Half of a housing for a motor that hangs inverted at the end of a drone's arm; 400 a year, in spray and rotor wash.

Origin: motor axis and arm axis, x outward, z toward the motor, which is downward. A lid closes the housing at z = 0 and will follow your plan. The arm's 50 mm tube enters from -x.

The motor's foot, 112 mm across, passes through your floor; above z = 55 the motor needs a radius of 79 mm. The mount's flange at z = 34 has holes for 3.5 mm tapping screws at x = -68, y = ±47, put in from the lid's side. A finned controller lies at x = -131 to -84: 49.5 mm to each side up to z = 42, narrowing to 41 mm at z = 48, and 41 mm up to z = 66 behind x = -106.

Cooling air, with some water, comes in through the lid above the controller and must leave at the back. A folded blade passes at z = 118.

Four hundred a year of a closed, light, wet housing pay for a simple mould. I use glass-filled nylon with a 2.5 mm wall and 1.5 degrees of draft, parted at the rim.

The floor lies at z = 52, short of the motor's rotating part, with a 114 mm hole round its foot. The controller's tall fins need more depth, so the tail carries a hood to z = 73. Its front starts at x = -80 and leans back, clear of the motor. A 34 x 24 mm window in the hood's back lets the air out; it faces across the pull and needs the mould's only slide.

Hung upside down, the hood is the lowest point and would fill with water. Two 6 mm drains in it prevent that. Two bosses rise from the floor to the flange at z = 34, with tapered 2.9 mm pilots for the screws. The tube's half hole has a radius of 25.6 mm, for 0.6 mm of clearance.

CAD program (CadQuery, mm):

```python
"""Lower pod shell."""

import math
import cadquery as cq

MOUNT_TOP = 34
SHELL_SCREWS = [(-68, -47), (-68, 47)]
POD_WALL, POD_DRAFT, POD_HOLE_D, POD_TUBE_R, NOTCH_FLARE = 2.5, 1.5, 114, 25.6, 5
LOWER_EDGE_R = 3
POD_CORNER_R = 1.3
POD_BOSS_D, POD_PILOT_D, BOSS_BLEND_R = 7.5, 2.9, 0.7
HOOD_BEVEL, HOOD_WINDOW, HOOD_WINDOW_R, WINDOW_FLARE = 6, (34, 24), 3, 3  # the controller's air leaves by the window in the hood's back
LOWER_NOSE, LOWER_CHEEK = [(95, 0), (89, 31)], [(59, 61), (22, 85)]  # the middle and the end of each arc
LOWER_SIDE, LOWER_TAIL, LOWER_DECK = [(-44, 85), (-106, 35)], (-138, 60), 52
LOWER_BLENDS = (35, 30, 14)  # at the plan's corners, from nose to tail
LOWER_FACETS = [((0, 84, 32), 56, 90), ((0, -84, 32), 56, -90), ((94, 0, 31), 52, 0)]  # a point, the slope and the way that each facet falls
LOWER_HOOD, LOWER_WINDOW_Z = (-80, 73), 52  # the hood's front and top
HOOD_DRAINS, HOOD_DRAIN_D = [(-109, y) for y in (-44, 44)], 6  # the hood hangs under the lid's vents, and lets their water out


def sin(degrees):
    return math.sin(math.radians(degrees))


def cos(degrees):
    return math.cos(math.radians(degrees))


def tan(degrees):
    return math.tan(math.radians(degrees))


def polar(radius, angle):
    return radius * cos(angle), radius * sin(angle)


def both_sides(half):
    """An outline from its half on +y."""
    return [*half, *((x, -y) for x, y in reversed(half))]


def facet(point, slope, way, inset=0):
    """A plane through a point that falls by slope toward a compass direction; its normal points out of the body."""
    normal = cq.Vector(*polar(sin(slope), way), cos(slope))
    return cq.Plane(origin=cq.Vector(*point) - normal * inset, normal=normal)


def creases(body):
    """The edges above the rim at which two faces meet at an angle."""
    solid = body.val()

    def is_crease(edge):
        middle = edge.positionAt(0.5)
        normals = [face.normalAt(middle) for face in edge.ancestors(solid, "Face").Faces()]
        return abs(middle.z) > 0.01 and normals[0].getAngle(normals[-1]) > math.radians(3)

    return body.edges().filter(is_crease)


STEEP = 90 - POD_DRAFT


def trim(body, facets, inset=0):
    for point, slope, way in facets:
        body = body.cut(cq.Workplane(facet(point, slope, way, inset)).rect(1200, 1200).extrude(600))
    return body


def sides(corners, z, slope):
    """A facet along each side of a plan that runs from +y at the nose round the tail."""
    return [((x0, y0, z), slope, math.degrees(math.atan2(y1 - y0, x1 - x0)) - 90) for (x0, y0), (x1, y1) in zip(corners, corners[1:] + corners[:1])]


def oblong(back, front, half):
    return both_sides([(front, half), (back, half)])


def faceted(facets, top, inset):
    """A convex solid that stands on the ground and ends in a flat top."""
    solid = cq.Workplane().box(400, 400, top - inset, centered=(True, True, False))
    return trim(solid, facets, inset)


def hood(back, front, half, top, inset):
    plan = oblong(back, front, half)
    return faceted(sides(plan, 0, STEEP) + sides(plan, top - HOOD_BEVEL, 45), top, inset)


def hood_window(back, z):
    """The window in a hood's back, which widens outward."""
    plane = cq.Plane(origin=(back + 2 * POD_WALL, 0, z), xDir=(0, 1, 0), normal=(-1, 0, 0))
    window = cq.Sketch().rect(*HOOD_WINDOW).vertices().fillet(HOOD_WINDOW_R)
    return cq.Workplane(plane).placeSketch(window).extrude(40, taper=-WINDOW_FLARE)


def tube_notch(back):
    """Half of the tube's hole in the tail, flared toward the rim."""
    y, z = polar(POD_TUBE_R, NOTCH_FLARE)
    rim = POD_TUBE_R / cos(NOTCH_FLARE)
    return (
        cq.Workplane("YZ", origin=(back + 16, 0, 0))
        .moveTo(y, z)
        .threePointArc((0, POD_TUBE_R), (-y, z))
        .lineTo(-rim, 0)
        .lineTo(rim, 0)
        .close()
        .extrude(-50)
    )


LOWER_BACK, LOWER_HALF = LOWER_TAIL


def lower_walls(height, inset):
    """A hanging pod's plan, drawn up with its draft."""
    (tip, nose), (cheek, side) = LOWER_NOSE, LOWER_CHEEK
    outline = cq.Workplane().moveTo(*nose).threePointArc(cheek, side)
    for point in both_sides([side, *LOWER_SIDE])[1:]:
        outline = outline.lineTo(*point)
    outline = (
        outline
        .threePointArc((cheek[0], -cheek[1]), (nose[0], -nose[1]))
        .threePointArc(tip, nose)
        .wire()
    )
    head = cq.Face.makeFromWires(outline.val())
    for (x, _), radius in zip((nose, side, LOWER_SIDE[0]), LOWER_BLENDS):
        head = head.fillet2D(radius, [v for v in head.Vertices() if abs(v.X - x) < 0.01])
    plan = head.outerWire()
    if inset:
        plan = plan.offset2D(-inset, "intersection")[0]
    walls = cq.Workplane(obj=plan).toPending().extrude(height + 1, taper=POD_DRAFT)
    walls = trim(walls, [((0, 0, height), 0, 0)])
    return walls.union(faceted(sides(oblong(LOWER_BACK, 0, LOWER_HALF), 0, STEEP), height + inset, inset))


def lower_body(inset):
    """A hanging pod's shell as a solid, or the room in it."""
    front, top = LOWER_HOOD
    body = trim(lower_walls(LOWER_DECK - inset, inset), LOWER_FACETS, inset)
    body = body.union(hood(LOWER_BACK, front, LOWER_HALF, top, inset))
    return creases(body).fillet(POD_CORNER_R if inset else LOWER_EDGE_R)


def screw_cones(bottom_r, top_r, height):
    cone = cq.Solid.makeCone(bottom_r, top_r, height)
    return cq.Workplane(obj=cq.Compound.makeCompound([cone.moved(cq.Location((x, y, MOUNT_TOP))) for x, y in SHELL_SCREWS]))


def pod_shell(deck, back, window_z):
    ceiling = deck - POD_WALL
    height = ceiling - MOUNT_TOP
    (x, y0), (_, y1) = SHELL_SCREWS
    boss_roots = cq.selectors.BoxSelector((x - 1, y0 - 1, ceiling - 0.1), (x + 1, y1 + 1, ceiling + 0.1))
    return (
        lower_body(0)
        .cut(lower_body(POD_WALL))
        .cut(tube_notch(back))
        .cut(hood_window(back, window_z))
        .union(screw_cones(POD_BOSS_D / 2, POD_BOSS_D / 2 + height * tan(1), height + 0.5))
        .edges("%CIRCLE")
        .edges(boss_roots)
        .fillet(BOSS_BLEND_R)
        .cut(screw_cones(POD_PILOT_D / 2, POD_PILOT_D / 2 - height * tan(0.6), height))
        .cut(cq.Workplane(origin=(0, 0, deck)).circle(POD_HOLE_D / 2).extrude(-POD_WALL))
    )


drains = cq.Workplane(origin=(0, 0, LOWER_HOOD[-1])).pushPoints(HOOD_DRAINS).circle(HOOD_DRAIN_D / 2).extrude(-POD_WALL)

result = pod_shell(LOWER_DECK, LOWER_BACK, LOWER_WINDOW_Z).cut(drains)
```
